Holder for two 18650 lithium cells on the back of a charger board, in a robot that pupils carry about and turn over. Origin at the middle of the board's back, x along the cells, z away from the board, mm.

- Cells 18.4 x 65, axes at y = ±9.9 and z = 10.8. The length includes a flat plus pole, 8 wide and 0.3 high. Plus points to +x for the cell at -y, and to -x for the other.
- The board is 78 x 41.6, with 2.4 holes at (±20, 0) for holding the cradle.
- Four spring contacts, 9 wide and 17.2 high, have their backs at x = ±37.05. Their tails, 1.5 x 0.3, go down into the board at y = ±9.9.
- Each presses its cell 0.6 deep at rest, and must never be pushed beyond 1.0.
- A coin lying across two contacts must not touch both.
- Cells go in and out by hand, and pupils must see which way round.
- 1,000 a year.

Lithium cells call for a flame-retardant plastic, and snap lips for one that flexes: ABS V0, injection moulded.

Four lips, 2.5 mm wide, reach over the cells from the long walls. They leave a mouth 0.5 mm narrower than a cell, so it clicks in and stays when the robot is turned over. The mould's lower half comes up through small windows in the floor to form their undersides, which saves slides. The long walls dip in the middle, so fingers can lift a cell.

Beside each contact stand two ribs. They stop a cell's minus end after 0.05 mm, when the spring is pressed 0.65 mm. At 18.5 mm they are also 1.3 mm higher than the contacts, so a coin rests on plastic.

The plus end sets how near the ribs stand. Its pole passes between them, and only the rim, 0.3 mm further back, meets them. With ribs 0.35 mm from the cell's ends, a plus end would stop only after 0.65 mm, when the spring is pressed 1.25 mm: 0.25 mm too far. At 0.05 mm it stops after 0.35 mm with its spring at 0.95 mm, whichever way round the cell lies, and the cell's 64.7 mm body keeps 0.4 mm of play between the ribs.

Two screw bosses stand in the wedge of space below and between the cells, where they cost no length or width. Plus and minus signs are sunk 0.4 mm into each bay's floor. The walls are 1.6 mm thick at the foot, with half a degree of draft.

The part in build123d (millimetres):

```python
"""Cell cradle. The plus pole of the cell at -y points to +x, that of the cell at +y to -x."""

from build123d import *

draft = 1
cell_d = 18.4
cell_length = 65
cell_pitch = 19.8
cradle_length = 77.4
cradle_width = 41.6
cradle_wall = 1.6
cradle_heights = (21.5, 15.5, 11.5)  # end walls, long walls, and the dip in these
cradle_dip = (46, 57)
cradle_grooves = 5
cradle_rib = 1
cell_stop_gap = 0.05  # from a cell's minus end to the ribs beside its contact; the rim at the plus end lies 0.3 further back
cell_stop_height = 18.5  # above the contacts, so that nothing laid across can bridge them
lip_x = 30  # four lips snap over the cells
lip_width = 2.5
lip_overlap = 0.5  # with the cell against the middle wall
lip_levels = (12.9, 14.5, 14.9)  # root, and the tip's lower and upper edge
lip_window = (4, 2.6)  # in the floor, for the steel that forms the lip's underside
pole_sign = (7, 1.5, 0.4)  # + and - in each bay's floor: length, width, depth
pole_sign_x = 26
cradle_screw_x = 20
cradle_screw_d = 2.2
cradle_boss = (4.4, 5.2, 7)  # diameter, height of its cylinder and of its tip
cradle_pilot = (1.7, 5.6)
contact_width = 9
contact_tail = 1.5
contact_slot = 0.7
lip_tip_y = cradle_rib / 2 - 0.1 + cell_d - lip_overlap
sides = (-1, 1)
cradle_screw_spots = [(s * cradle_screw_x, 0) for s in sides]
ON_FLOOR = (Align.CENTER, Align.CENTER, Align.MIN)


def lip_steel():
    """The four wedges that come up through the cradle's floor to the undersides of its lips."""
    inner, (root, tip_z, _) = cradle_width / 2 - cradle_wall, lip_levels
    with BuildPart() as steel:
        with BuildSketch(Plane.YZ):
            Polygon((inner + 0.3 - lip_window[1], 0), (inner + 0.3, 0), (inner + 0.15, root), (lip_tip_y, tip_z), align=None)
            mirror(about=Plane.YZ)
        extrude(amount=cradle_length / 2, both=True)
        with BuildSketch(Plane.XZ):
            with GridLocations(2 * lip_x, 0, 2, 1):
                Polygon((-lip_window[0] / 2, 0), (lip_window[0] / 2, 0), (lip_width / 2, tip_z), (-lip_width / 2, tip_z), align=None)
        extrude(amount=cradle_width / 2, both=True, mode=Mode.INTERSECT)
    return steel.part


tall, side, low = cradle_heights
inner_x, inner_y = cradle_length / 2 - cradle_wall, cradle_width / 2 - cradle_wall
stop_x = cell_length / 2 + cell_stop_gap
with BuildPart() as stops:
    with BuildSketch(Plane.XY.offset(cradle_wall)):
        with GridLocations(inner_x + 0.6 + stop_x, cell_pitch, 2, 2), GridLocations(0, contact_width + 0.6 + cradle_rib, 1, 2):
            Rectangle(inner_x + 0.6 - stop_x, cradle_rib)
    extrude(amount=cell_stop_height - cradle_wall, taper=draft / 2)
    chamfer(stops.edges().filter_by(Axis.Y).group_by(Axis.Z)[-1].filter_by(lambda e: abs(e.center().X) < stop_x + 1), 1.2)
with BuildPart() as cradle:
    with BuildSketch():
        RectangleRounded(cradle_length, cradle_width, 2)
    extrude(amount=tall, taper=draft / 2)
    with BuildSketch(Plane.XY.offset(cradle_wall)):
        RectangleRounded(cradle_length - 2 * cradle_wall, cradle_width - 2 * cradle_wall, 0.6)
    extrude(amount=tall, taper=-draft / 2, mode=Mode.SUBTRACT)
    fillet(cradle.faces().filter_by(Axis.Z).sort_by(Axis.Z)[1].edges(), 0.4)
    with BuildSketch(Plane.XY.offset(cradle_wall)):  # wall between the cells
        Rectangle(cradle_length - 2 * cradle_wall + 1.2, cradle_rib)
    extrude(amount=side - cradle_wall, taper=draft / 2)
    with BuildSketch(Plane.XZ):
        end = cradle_length / 2 - cradle_wall - 0.7
        edge = [(cradle_dip[0] / 2, low), (cradle_dip[1] / 2, side), (end, side), (end + 0.3, tall + 1)]
        Polygon(*[(-x, z) for x, z in edge[::-1]], *edge, align=None)
    extrude(amount=cradle_width, both=True, mode=Mode.SUBTRACT)
    add(stops.part)
    with BuildSketch(Plane.YZ.offset(lip_x), mode=Mode.PRIVATE) as lip:
        Polygon((inner_y + 0.15, lip_levels[0]), (inner_y + 0.5, lip_levels[0]), (inner_y + 0.5, side), (lip_tip_y + 0.6, side),
                (lip_tip_y, lip_levels[2]), (lip_tip_y, lip_levels[1]), align=None)
        mirror(about=Plane.YZ)
    for s in sides:
        extrude(Plane.YZ.offset(s * lip_x) * lip.sketch_local, amount=lip_width / 2, both=True)
    add(lip_steel(), mode=Mode.SUBTRACT)
    boss_d, boss_height, boss_tip = cradle_boss
    with Locations(*cradle_screw_spots):
        with Locations((0, 0, cradle_wall)):
            Cone(boss_d / 2 + 0.1, boss_d / 2, boss_height - cradle_wall, align=ON_FLOOR)
        with Locations((0, 0, boss_height)):
            Cone(boss_d / 2, boss_d / 4, boss_tip - boss_height, align=ON_FLOOR)
        Cylinder(cradle_pilot[0] / 2, cradle_pilot[1], align=ON_FLOOR, mode=Mode.SUBTRACT)
        Cone(cradle_screw_d / 2 + 0.1, cradle_pilot[0] / 2, 0.4, align=ON_FLOOR, mode=Mode.SUBTRACT)
    with BuildSketch(Plane.XY.offset(cradle_wall)):
        with GridLocations(2 * pole_sign_x, cell_pitch, 2, 2):
            Rectangle(pole_sign[1], pole_sign[0])
        with Locations(*[(s * pole_sign_x, -s * cell_pitch / 2) for s in sides]):
            Rectangle(*pole_sign[:2])
    extrude(amount=-pole_sign[2], mode=Mode.SUBTRACT)
    with BuildSketch(Plane.XY.offset(2)):
        with GridLocations(cradle_length, cradle_width / (cradle_grooves + 1), 2, cradle_grooves):
            Rectangle(0.5, 2.4)
    extrude(amount=tall, taper=-draft / 2, mode=Mode.SUBTRACT)
    slots = GridLocations(cradle_length - 2 * cradle_wall - contact_slot, cell_pitch, 2, 2).locations
    with BuildSketch(Plane.XY.offset(cradle_wall)):  # square seats for the contacts' shoulders
        with Locations(*slots):
            Rectangle(contact_slot, contact_width + 0.4)
    extrude(amount=0.4, mode=Mode.SUBTRACT)
    with BuildSketch():
        with Locations(*slots):  # for the contacts' tails
            Rectangle(contact_slot, contact_tail + 0.3)
    extrude(amount=cradle_wall + 1, mode=Mode.SUBTRACT)

result = cradle.part
```
